The 10 litre chemical tank of a spraying drone needs a screw cap that a gloved hand can open. 400 a year.

Let z = 0 be the underside of the cap's roof. The neck's rim lies at z = -2 when closed, on a flat seal that is 2.5 mm thick when free. The neck has a 98 mm thread of 3 mm pitch, 22 mm long. A band round the neck begins at z = -29, and the cap must stay clear of it.

A retaining strip, 12 mm wide and 1.5 mm thick, lies over the cap's middle with a 6.5 mm hole, its underside at z = 7.5. The cap must turn freely in it. A 2.9 mm screw with a 9 mm washer keeps it on.

Up to 5 L/min is pumped out, so air must get in, but no liquid may splash out. A 12 mm umbrella valve with a 2.5 mm stem is available for that.

Polypropylene resists the chemicals and moulds well. I mould the cap as a plain cup and cut the thread on a lathe, which saves an unscrewing core in the mould at 400 a year.

The cup is 104 mm across and 22 mm high, with a 2.5 mm roof. It ends at z = -19.5, well above the band. The wall outside the thread is about 3 mm. Twelve ribs on the rim give a wet glove its hold. Above the thread, a plain relief takes the seal.

In the middle a 9 mm boss rises to z = 7.5 and carries a 6 mm spigot, 1.8 mm high. The washer stops on the spigot, so the 1.5 mm strip keeps 0.3 mm of play and the cap turns in it.

The valve sits 22 mm off the middle, under three 2 mm holes. At 5 L/min the air passes them at about 9 m/s, which costs only a millibar or two.

The part in build123d (millimetres):

```python
"""Filler cap."""

import math
from build123d import *

DRAFT = 1.5
SEAT_DRAFT = 0.6
PILOT = {2.2: 1.7, 2.9: 2.3, 3.9: 3.1}  # for thread-forming screws
NECK_D = 98
CAP_D, CAP_H, CAP_TOP, CAP_GRIPS, CAP_BOSS, CAP_CORE = 104, 22, 2.5, 12, (9, 5), 94.2
SWIVEL = (6, 1.8)
VENT_Y = 22
VENT_STEM = 2.5
VENT_HOLE_R = 3.6
VENT_HOLE_D = 2
UP = (Align.CENTER, Align.CENTER, Align.MIN)
Z = Vector(0, 0, 1)


def tan(degrees):
    return math.tan(math.radians(degrees))


def rod(at, along, d, length, mode=Mode.ADD, draft=0):
    """A cylinder from a point, or from each of a list of points, along a direction; with draft it narrows that way."""
    with Locations(*(Plane(point, z_dir=along) for point in (at if isinstance(at, list) else [at]))):
        if draft:
            Cone(d / 2, d / 2 - length * tan(draft), length, align=UP, mode=mode)
        else:
            Cylinder(d / 2, length, align=UP, mode=mode)


def drill(at, along, d, depth, draft=0):
    rod(at, along, d, depth, Mode.SUBTRACT, draft)


def filler_cap_moulding():
    """Its origin is the middle of the roof's underside."""
    r, low = CAP_D / 2, CAP_TOP - CAP_H
    with BuildPart() as cap:
        rod((0, 0, low), Z, CAP_D, CAP_H, draft=SEAT_DRAFT)
        fillet(cap.faces().sort_by(Axis.Z)[-1].edges(), 2)
        with PolarLocations(r - 1, CAP_GRIPS, 15):
            with Locations((0, 0, low)):
                Cone(2.6, 2.2, CAP_H - 3, align=UP)
        rod((0, 0, CAP_TOP), Z, CAP_BOSS[0], CAP_BOSS[1], draft=DRAFT)
        drill((0, 0, 0), -Z, CAP_CORE, -low, draft=-SEAT_DRAFT)
        rod((0, 0, CAP_TOP + CAP_BOSS[1]), Z, *SWIVEL)
        drill((0, 0, CAP_TOP + CAP_BOSS[1] + SWIVEL[1]), -Z, PILOT[2.9], CAP_BOSS[1] + SWIVEL[1])
        with Locations((0, VENT_Y)):
            Cylinder(VENT_STEM / 2, CAP_TOP, align=UP, mode=Mode.SUBTRACT)
            with PolarLocations(VENT_HOLE_R, 3):
                Cylinder(VENT_HOLE_D / 2, CAP_TOP, align=UP, mode=Mode.SUBTRACT)
    return cap.part


with BuildPart() as cap:
    add(filler_cap_moulding())
    drill((0, 0, 0), -Z, NECK_D, CAP_H)  # thread and its relief

result = cap.part
```
